A drone's zoom camera sits on a metal frame inside a closed ball that tilts. Design the half on the tilt motor's side; 150 a year, dusty sites, 40 °C.

Origin: ball centre; x along the lens, y to the motor, z up, mm.
- Other half: meets at y = 0. Three 2.9 x 9.5 screws from this side, radius 50, at 75, 200 and 270° from x towards z.
- Camera frame: cheek at y 30, two 2.9 x 6.5 screws at x ±24.
- Motor: 33 diameter about y, from y 30 outward to a bracket face at y 53; its outer 8 mm stand still.
- Window: glass 40 x 2, front face at x 54.4, held between the halves; clear opening 36.
- Camera: reaches 52 from the centre and gives off 3 W.
- Nothing beyond 61 from the centre, where neighbours pass.

A hollow half ball with posts, a glass groove and deep screw wells would need a costly mould, so at this number I print it in PA12. The wall is 1.5 mm on a 116 mm sphere, which leaves 3 mm or more around the camera. A flat at y 52 keeps 1 mm from the bracket, and its 34.5 mm hole clears the fixed motor by 0.75 mm all round: enough not to rub, but it keeps out only coarse grit, as dust is mostly finer than 0.1 mm.

A short cone at the front carries half of a groove 2.2 mm wide, so the glass is trapped when the halves close. A 2 mm lip steps into the other half with 0.25 mm of play, lines up the seam and blocks a straight path for dust.

The screws sit in 6.2 mm wells with 2.5 mm of nylon under their heads. Two rows of six slots, 2.4 mm wide with ribs between them, cross the seam and let out the camera's heat, at the price of some dust coming in.

The model, in CadQuery:

```python
"""Far ball half. side 1: the far half, screwed to the camera frame, with the lip and the screws' wells; -1: the near half."""

import math
import cadquery as cq

CLEAR = {2: 2.4, 2.2: 2.6, 2.5: 2.9, 2.9: 3.3, 3: 3.4, 5: 5.5}
SMALL = dict(base_d=33, base_h=8, bell_d=33, h=23, bore=6.5, bearing=(8, 12, 3.5), screw=2.5, screw_r=9.5)  # the tilt motor
BALL_D = 116
BALL_T = 1.5
BALL_FLAT = 52
YOKE_IN = 53
SNOUT_D, SNOUT_BASE_D, SNOUT_X, LENS_D, WINDOW = 47, 64, 56, 36, (40, 2)
VENT_ROWS, VENT_COUNT, VENT_PITCH, VENT_W, VENT_L, VENT_RIB = (143, 295), 6, 6, 2.4, 30, (2, 1)  # the angle at which each row begins; the width and height of the ribs between them
BALL_SCREW_ANGLES, BALL_SCREW_R, BALL_POST_X = (75, 200, 270), 50, 24
FRAME_Y = YOKE_IN - SMALL["h"]


def polar(r, angle):
    return r * math.cos(math.radians(angle)), r * math.sin(math.radians(angle))


BALL_POSTS = [(s * BALL_POST_X, 0) for s in (-1, 1)]
BALL_SCREWS = [polar(BALL_SCREW_R, a) for a in BALL_SCREW_ANGLES]


def posts(places, d, y):
    """Cylinders along Y, between two values of y, at a list of (x, z)."""
    return cq.Workplane("XZ", origin=(0, y[0], 0)).pushPoints(places).circle(d / 2).extrude(y[0] - y[1])


def block(x, y, z):
    """A box between two values of each axis."""
    return (
        cq.Workplane("XY")
        .box(abs(x[1] - x[0]), abs(y[1] - y[0]), abs(z[1] - z[0]))
        .translate((sum(x) / 2, sum(y) / 2, sum(z) / 2))
    )


def both(half):
    return -half, half


def turned(profile):
    """Revolves a list of (radius, distance along the axis) about X."""
    return (
        cq.Workplane("XY")
        .polyline([(x, r) for r, x in profile])
        .close()
        .revolve(360, (0, 0, 0), (1, 0, 0))
    )


def ball_skin(wall=0):
    foot = math.sqrt(BALL_D ** 2 - SNOUT_BASE_D ** 2) / 2
    flare = (SNOUT_BASE_D - SNOUT_D) / 2 / (SNOUT_X - foot)
    tip_r, tip_x = SNOUT_D / 2 - wall / 2, SNOUT_X - wall
    snout = turned([(0, tip_x - 10), (tip_r + 10 * flare, tip_x - 10), (tip_r, tip_x), (0, tip_x)])
    return (
        cq.Workplane(cq.Plane(origin=(0, 0, 0), xDir=(-1, 0, 0), normal=(0, 1, 0)))
        .sphere(BALL_D / 2 - wall)
        .intersect(block((-BALL_D, tip_x), both(BALL_FLAT - wall), both(BALL_D)))
        .union(snout)
    )


def round_the_ball(count, depth, width, lead=0):
    """Boxes on the ball's seam for both rows of vents or ribs."""
    boxes = cq.Workplane("XZ")
    for start in VENT_ROWS:
        boxes = boxes.polarArray(BALL_D / 2 - 2, start - lead, VENT_PITCH, count, fill=False).box(depth, width, VENT_L)
    return boxes


glass_d, glass_t = WINDOW
ribs = round_the_ball(VENT_COUNT + 1, 8, VENT_RIB[0], VENT_PITCH / 2).intersect(ball_skin(-VENT_RIB[1]))

half = (
    ball_skin()
    .union(ribs)
    .cut(ball_skin(BALL_T))
    .union(turned([(0, SNOUT_X - 0.5), (glass_d / 2 + 2.5, SNOUT_X - 0.5), (glass_d / 2 + 2.5, SNOUT_X - 5), (0, SNOUT_X - 5)]))
    .intersect(block(both(BALL_D), (0, BALL_D), both(BALL_D)))
)

inner = (
    posts(BALL_SCREWS, 8.6, (0, BALL_FLAT))
    .union(posts(BALL_POSTS, 8.6, (FRAME_Y, BALL_FLAT)))
    .intersect(ball_skin(BALL_T / 2))
)
half = half.union(inner)

snout_gap = block((SNOUT_X - 12, SNOUT_X + 8), both(5), both(BALL_D / 2))
lip = (
    cq.Workplane("XZ")
    .circle(BALL_D / 2 - BALL_T - 0.25)
    .circle(BALL_D / 2 - BALL_T - 1.4)
    .extrude(2)
    .cut(snout_gap)
    .cut(posts([polar(BALL_SCREW_R + 4, a) for a in BALL_SCREW_ANGLES], 10, (-2, 0)))
)
lip_root = (
    cq.Workplane("XZ")
    .circle(BALL_D / 2 - BALL_T / 2)
    .circle(BALL_D / 2 - BALL_T - 1.4)
    .extrude(-2)
    .cut(snout_gap)
)
half = half.union(lip_root).union(lip)

half = (
    half
    .cut(posts(BALL_SCREWS, 6.2, (2.5, BALL_FLAT)))
    .cut(posts(BALL_POSTS, 6.2, (FRAME_Y + 2.5, FRAME_Y + BALL_FLAT)))
    .cut(posts(BALL_SCREWS, CLEAR[2.9], (0, 3)))
    .cut(posts(BALL_POSTS, CLEAR[2.9], (FRAME_Y, FRAME_Y + 3)))
    .cut(posts([(0, 0)], SMALL["base_d"] + 1.5, (BALL_FLAT - BALL_T, BALL_FLAT)))
    .cut(turned([(0, SNOUT_X), (LENS_D / 2 + 1, SNOUT_X), (LENS_D / 2, SNOUT_X - 1.4), (glass_d / 2 + 0.4, SNOUT_X - 1.4), (glass_d / 2 + 0.4, SNOUT_X - 1.6 - glass_t), (LENS_D / 2, SNOUT_X - 1.6 - glass_t), (LENS_D / 2, SNOUT_X - 6), (0, SNOUT_X - 6)]))
    .cut(round_the_ball(VENT_COUNT, 7, VENT_W))
)

result = half
```
